- Lower half of the sealed drive pod of a skull-mounted surgical robot; carries motor and circuit board. 1,500 a year.
- Datum: arm axis at the pod's front face; x rearward, z up. Pod: 55.8 mm long, 15.4 mm wide.
- Gearmotor: 8 mm across, front face at x = 15, rear at 41; 4 mm pilot in front; 7.2 mm across flats to x = 24. Peak torque 10 N mm.
- Board: 0.8 mm thick, underside at z = 4.4, notched for 1.2 mm pegs at x = 14.2 and 38, y = ±5.1.
- Arm's cup: 3.8 mm, with a 5 mm flange from x = 1.7 to 3 and a 3.05 mm spigot behind it. Round the spigot turns the motor's coupler, 5.4 mm across, from x = 4.1 to 13. Cord collar: soft, 4.1 mm waist at the rear, z = 6.5.
- Upper half: bonded on, watertight; carries side rails from z = 1.9 up.
- Cradle: trough floor at z = −7; slot 3.2 mm wide from x = 11.8 to 35.5 limits an 18.5 mm slide. A leaf spring at x = 36.5 pushes with 19 N, 33° off vertical, 6.8 mm from the axis. After 14 mm a catch must be felt.
- Wet surroundings.

Moulded PC-ABS gives a closed skin with all seats in one piece. The seam runs at z = 1.9 along the body, so the rails stay whole on the other half, and climbs to 6.5 at the rear to split the cord's hole. That lets a two-plate mould open straight.

Two bulkheads carry the motor at its pilot and rear body. A saddle between them fits the 7.2 mm flats and takes the torque; a lug behind stops it sliding back. The bulkheads rise to z = 4.4 and carry the board; four pegs locate it and reach up to locate the other half.

Along each side a lip 0.9 mm thick stands 1.1 mm above the seam for the bond; the nose and the rear end are bonded on the plain rim alone. The general wall is 1.1 mm, but 1.3 mm behind the flat on which the spring runs, 2.2 mm at the rim under the lips and 2.5 to 4 mm in the nose round the arm's cup. Rim and nose cool last and can sink, so the bond's bead must be full there. A rib 0.15 mm high on that flat makes the catch. A keel 5 × 2.7 mm runs in the slot and meets its ends.

The part in CadQuery (millimetres):

```python
"""Lower shell."""

import math
import cadquery as cq

DRAFT = 1
SLOT_START, SLOT_WIDTH = 11.8, 3.2  # for the pod's keel
RACK_PITCH, LOCK_STEPS = 2, 7
SLIDE_TRAVEL = LOCK_STEPS * RACK_PITCH
LEAF_X = 36.5
LEAF_TILT = 33
TRACK_R, TRACK_X, TRACK_WALL = 6.8, (4, 52), 1.3
CATCH_X, CATCH_HEIGHT, CATCH_CREST, CATCH_FLANK = LEAF_X - SLIDE_TRAVEL - 1.45, 0.15, 0.3, 0.5
POD_WALL, POD_HALF, POD_END = 1.1, 7.7, 55.8
RAIL_Z = 1.9
RAIL_X, LUG_X = (8.5, 38), (37, 49.5)
CORD_Z = 6.5
NOSE_R, NOSE_LENGTH, NOSE_EDGE_R = 4.9, 5.7, 0.7
POD_SEAM = [(-40, 0), (NOSE_LENGTH, 0), (RAIL_X[0] - 0.1, RAIL_Z), (LUG_X[1] + 0.1, RAIL_Z), (53.4, CORD_Z), (100, CORD_Z)]
LAP, LAP_THICKNESS, LAP_HEIGHT = [(9, 6.36), (11, 6.47), (45, 6.47), (49.5, 6.42), (52.5, 6.12)], 0.9, 1.1  # the lip that is bonded in the upper shell (x, y)
POD_BELLY = [(-0.2, NOSE_R, -NOSE_R, 2), (1.8, 5.1, -5.1, 2), (3.2, 5.6, -5.3, 2), (4.3, 6.4, -5.5, 2.1), (6, 7.2, -6.1, 2.2), (8, 7.5, -6.5, 2.3),
             (11, POD_HALF, -6.8, 2.3), (45, POD_HALF, -6.8, 2.3), (49.5, POD_HALF, -5.4, 2.3), (51, 7.6, -4.2, 2.3),
             (54, 7.3, -0.4, 2.4), (POD_END, 6.6, 2.6, 2.6)]
KEEL_LENGTH, KEEL_END, KEEL_PLAY = 5, -8.4, 0.2
MOTOR_X = 15
MOTOR_D = 8
MOTOR_FLATS = 7.2
MOTOR_LENGTH = 26
PILOT_D = 4
BULKHEAD_X, BULKHEAD, SADDLE_X = (14.2, 38), 1.4, 21
BOARD_Z = 4.4
PEG_Y, PEG_D, PEG_HEIGHT, BOARD_SEAT = 5.1, 1.2, 2.6, 2.5
COLLAR_WAIST = 3.9
COUPLER_X = 13
COUPLER_D = 5.4
COUPLER_LENGTH = 8.9
CUP_D = 3.8
CUP_FLANGE_D = 5
CUP_FLANGE_X = (1.7, 3)
SPIGOT_D = 3.05


def arch(x, y0, y1, base, crown, n, rake):
    """Half a section across X, from y0 to y1 at base. n = 2 is an ellipse, 4 is boxy. Its sides and its plane lean for draft."""
    y, half, high = (y0 + y1) / 2, (y1 - y0) / 2, crown - base
    lean = math.tan(math.radians(1.5 * DRAFT)) * abs(high)
    turns = [k * math.pi / 400 for k in range(401)]
    rise = [math.sin(t) ** (2 / n) if 0 < k < 400 else 0 for k, t in enumerate(turns)]
    fine = [cq.Vector(x + rake * abs(high) * r, y + (half - lean * r) * math.copysign(abs(math.cos(t)) ** (2 / n), math.cos(t)), base + high * r)
            for t, r in zip(turns, rise)]
    run = [0]
    for a, b in zip(fine, fine[1:]):
        run.append(run[-1] + (b - a).Length)
    points = [fine[0]]
    for k in range(1, 14):
        s = run[-1] * k / 14
        i = sum(r <= s for r in run) - 1
        points.append(fine[i] + (fine[i + 1] - fine[i]) * ((s - run[i]) / (run[i + 1] - run[i])))
    points.append(fine[-1])
    ways = [cq.Vector(way * rake * abs(high), -lean, way * high).normalized() * (run[-1] / 14) for way in (1, -1)]
    curve = cq.Edge.makeSpline(points, tangents=ways, parameters=list(range(15)), scale=False)
    return cq.Wire.assembleEdges([curve, cq.Edge.makeLine(points[-1], points[0])])


def even(rows, count):
    """Rows at even steps, on curves that pass through the given ones and never overshoot them."""
    steps = [math.hypot(b[0] - a[0], max(abs(v - u) for u, v in zip(a[1:], b[1:]))) for a, b in zip(rows, rows[1:])]
    rates = [[(v - u) / h for u, v in zip(a, b)] for a, b, h in zip(rows, rows[1:], steps)]
    slopes = [rates[0], *([2 * p * q / (p + q) if p * q > 0 else 0 for p, q in zip(a, b)] for a, b in zip(rates, rates[1:])), rates[-1]]
    out = []
    for i in range(count):
        s, k = i * sum(steps) / (count - 1), 0
        while k < len(steps) - 1 and s > steps[k]:
            s, k = s - steps[k], k + 1
        t, h = s / steps[k], steps[k]
        out.append([(1 + 2 * t) * (1 - t) ** 2 * a + t * (1 - t) ** 2 * h * p + t * t * (3 - 2 * t) * b + t * t * (t - 1) * h * q
                    for a, b, p, q in zip(rows[k], rows[k + 1], slopes[k], slopes[k + 1])])
    return out


def half_body(rows):
    """A smooth solid through rows of (x, y0, y1, base, crown, n), with draft on its end faces."""
    rake, last = math.tan(math.radians(2 * DRAFT)), len(rows) - 1
    return cq.Workplane(obj=cq.Solid.makeLoft([arch(*row, rake * (1 - 2 * k / last)) for k, row in enumerate(rows)]))


def between(points, x):
    k = min(max(sum(p[0] <= x for p in points), 1), len(points) - 1)
    (x0, a), (x1, b) = points[k - 1], points[k]
    return a + (b - a) * (x - x0) / (x1 - x0)


def turned(outline):
    """A solid of revolution about Z from points (radius, z)."""
    return cq.Workplane("XZ").polyline(outline).close().revolve(360, (0, 0, 0), (0, 1, 0))


def prism(z, outline, amount, taper):
    """An outline drawn up from height z, narrowing by the taper angle."""
    points = [cq.Vector(*p) for p in outline]
    hand = math.copysign(1, sum(a.cross(b).z for a, b in zip(points, points[1:] + points[:1])))
    normals = [cq.Vector(0, 0, hand).cross(b - a).normalized() for a, b in zip(points, points[1:] + points[:1])]
    inset = amount * math.tan(math.radians(taper))
    far = [p + (m + n) * (inset / (1 + m.dot(n))) for p, m, n in zip(points, normals[-1:] + normals, normals)]
    return (
        cq.Workplane("XY", origin=(0, 0, z))
        .polyline([(p.x, p.y) for p in points]).close()
        .workplane(offset=amount)
        .polyline([(p.x, p.y) for p in far]).close()
        .loft(ruled=True)
    )


def along_x(piece):
    """Lays a turned piece's z along x."""
    return piece.rotate((0, 0, 0), (0, 1, 0), 90).rotate((0, 0, 0), (1, 0, 0), 45)


def pod_rows(wall=0):
    """Rows of the lower half, reaching a little past the seam; with wall, those of the room inside."""
    rows = even(POD_BELLY, 48)
    if wall:
        def slope(k, i):
            a, b = rows[max(k - 2, 0)], rows[min(k + 2, len(rows) - 1)]
            return math.hypot(1, (b[i] - a[i]) / (b[0] - a[0]))
        inner = [(r[0], r[1] - wall * slope(k, 1), r[2] + wall * slope(k, 2), r[3]) for k, r in enumerate(rows)]
        ends = [[x, *(between([(r[0], r[i]) for r in inner], x) for i in (1, 2, 3))] for x in (NOSE_LENGTH, POD_END - wall)]
        rows = even([ends[0], *(r for r in inner if NOSE_LENGTH + 0.4 < r[0] < POD_END - wall - 0.4), ends[1]], 36)
    return [(x, -half, half, between(POD_SEAM, x) + (1 if wall else 0.6), crown, n) for x, half, crown, n in rows]


def pod_side():
    """All that lies below the seam."""
    outline = [*POD_SEAM, (POD_SEAM[-1][0], -60), (POD_SEAM[0][0], -60)]
    return cq.Workplane("XZ").polyline(outline).close().extrude(60, both=True)


def leaf_track(radius, catch=()):
    """All that lies beyond a flat along the pod's belly, square to the slide spring's push."""
    start, end = TRACK_X
    outline = [(start, -radius), *catch, (end, -radius), (end, -radius - 3), (start, -radius - 3)]
    return cq.Workplane("XZ").polyline(outline).close().extrude(6, both=True).rotate((0, 0, 0), (1, 0, 0), LEAF_TILT)


def lap_plan(side, outer):
    """The lip's outline, with its outer edge moved out by so much."""
    return [(x, side * (y + outer)) for x, y in LAP] + [(x, side * (y - LAP_THICKNESS)) for x, y in LAP[::-1]]


def lap_lips():
    """They stand on the lower shell's rim, locate the upper shell and are bonded inside it."""
    band = [(x, z + LAP_HEIGHT) for x, z in POD_SEAM] + [(x, z - 0.2) for x, z in POD_SEAM[::-1]]
    rim = cq.Workplane("XZ").polyline(band).close().extrude(10, both=True)
    return [cq.Workplane("XY").polyline(lap_plan(side, 0)).close().extrude(10).intersect(rim) for side in (1, -1)]


def shell_outside():
    body = half_body(pod_rows()).faces("<X").edges("<Z").fillet(NOSE_EDGE_R)
    flank = [(CATCH_CREST / 2, CATCH_HEIGHT), (CATCH_CREST / 2 + CATCH_FLANK, 0)]
    body = body.cut(leaf_track(TRACK_R, [(CATCH_X + way * x, -TRACK_R - high) for way in (-1, 1) for x, high in flank[::way]]))
    keel = (
        cq.Workplane("XY", origin=(SLOT_START + KEEL_PLAY + KEEL_LENGTH / 2, 0, KEEL_END))
        .slot2D(KEEL_LENGTH, SLOT_WIDTH - 0.5)
        .extrude(2.2, taper=-DRAFT)
    )
    return body.union(keel)


def shell_seats():
    """Seats at the seam for the arm's cup and the cord's collar."""
    cup, flange, spigot, skirt = CUP_D / 2 + 0.05, CUP_FLANGE_D / 2 + 0.1, SPIGOT_D / 2 + 0.05, COUPLER_D / 2 + 0.25
    (front, rear), wall = CUP_FLANGE_X, COUPLER_X - COUPLER_LENGTH - 0.2
    arm = turned([(0, -2), (cup, -2), (cup, front), (flange, front), (flange, rear + 0.1), (spigot, rear + 0.1), (spigot, wall), (skirt, wall),
                  (skirt, NOSE_LENGTH + 0.6), (0, NOSE_LENGTH + 0.6)])
    cord = turned([(0, POD_END - POD_WALL - 0.8), (COLLAR_WAIST / 2, POD_END - POD_WALL - 0.8), (COLLAR_WAIST / 2, POD_END + 2), (0, POD_END + 2)])
    return [along_x(arm), along_x(cord).translate((0, 0, CORD_Z))]


def shell_room():
    room = half_body(pod_rows(POD_WALL))
    # the rim is wider where it carries the lips, and the wall thicker behind the slide spring's track
    for way in (1, -1):
        room = room.cut(prism(-7, lap_plan(way, 2), 15, 0.6 * DRAFT).translate((0, -0.2 * way, 0)))
    return room.cut(leaf_track(TRACK_R - TRACK_WALL))


def motor_seats():
    """Bulkheads, saddle and rear lug of the lower shell, with the pegs that locate board and upper shell."""
    floor, play = -7, 0.05
    plan = (
        cq.Sketch()
        .push([(x, 0) for x in BULKHEAD_X])
        .rect(BULKHEAD + 0.1, 16)
        .reset()
        .push([(x, y) for x in BULKHEAD_X for y in (PEG_Y + 1, -PEG_Y - 1)])  # the board's seats
        .rect(BOARD_SEAT, 3.8)
        .reset()
        .clean()
    )
    seats = cq.Workplane("XY", origin=(0, 0, floor)).placeSketch(plan).extrude(BOARD_Z - floor, taper=0.6 * DRAFT)
    saddle = (
        cq.Workplane("XY", origin=(SADDLE_X, 0, floor))
        .rect(BULKHEAD - 0.2, 16)
        .extrude(RAIL_Z - 0.6 - floor, taper=0.6 * DRAFT)
    )
    # trimmed inside the wall, and clear of the upper shell above the seam
    trim = (
        cq.Workplane("YZ").center(0, 0.9).circle(7).extrude(POD_END)
        .cut(cq.Workplane("YZ").center(0, RAIL_Z - 0.3 + 5).rect(20, 10).extrude(POD_END))
        .union(cq.Workplane("YZ").polyline([(-6.1, 0), (6.1, 0), (5.9, 6), (-5.9, 6)]).close().extrude(POD_END))
    )
    seats = seats.union(saddle).intersect(trim)
    for x, r, half in ((BULKHEAD_X[0], PILOT_D / 2, PILOT_D / 2), (SADDLE_X, MOTOR_D / 2, MOTOR_FLATS / 2), (BULKHEAD_X[1], MOTOR_D / 2, MOTOR_D / 2)):
        low = -math.sqrt(r * r - half * half)
        seats = seats.cut(
            cq.Workplane("YZ", origin=(x, 0, 0))
            .moveTo(-half - play, low)
            .threePointArc((0, -r - play), (half + play, low))
            .lineTo(half + 0.2, 9)
            .lineTo(-half - 0.2, 9)
            .close()
            .extrude(2, both=True)
        )
    rear = MOTOR_X + MOTOR_LENGTH + 0.05
    seats = seats.union(prism(-6.1, [(rear - 0.07, -1.5), (rear + 1.3, -1.5), (rear + 1.3, 1.5), (rear - 0.07, 1.5)], 3.7, DRAFT))
    peg = turned([(0, -0.2), (PEG_D / 2, -0.2), (PEG_D / 2 - 0.03, PEG_HEIGHT - 0.3), (PEG_D / 2 - 0.2, PEG_HEIGHT), (0, PEG_HEIGHT)])
    for x in BULKHEAD_X:
        for y in (PEG_Y, -PEG_Y):
            seats = seats.union(peg.translate((x, y, BOARD_Z)))
    return seats


half = shell_outside().intersect(pod_side()).cut(shell_room())
for seat in shell_seats():
    half = half.cut(seat)
for piece in (motor_seats(), *lap_lips()):
    half = half.union(piece)

result = half
```
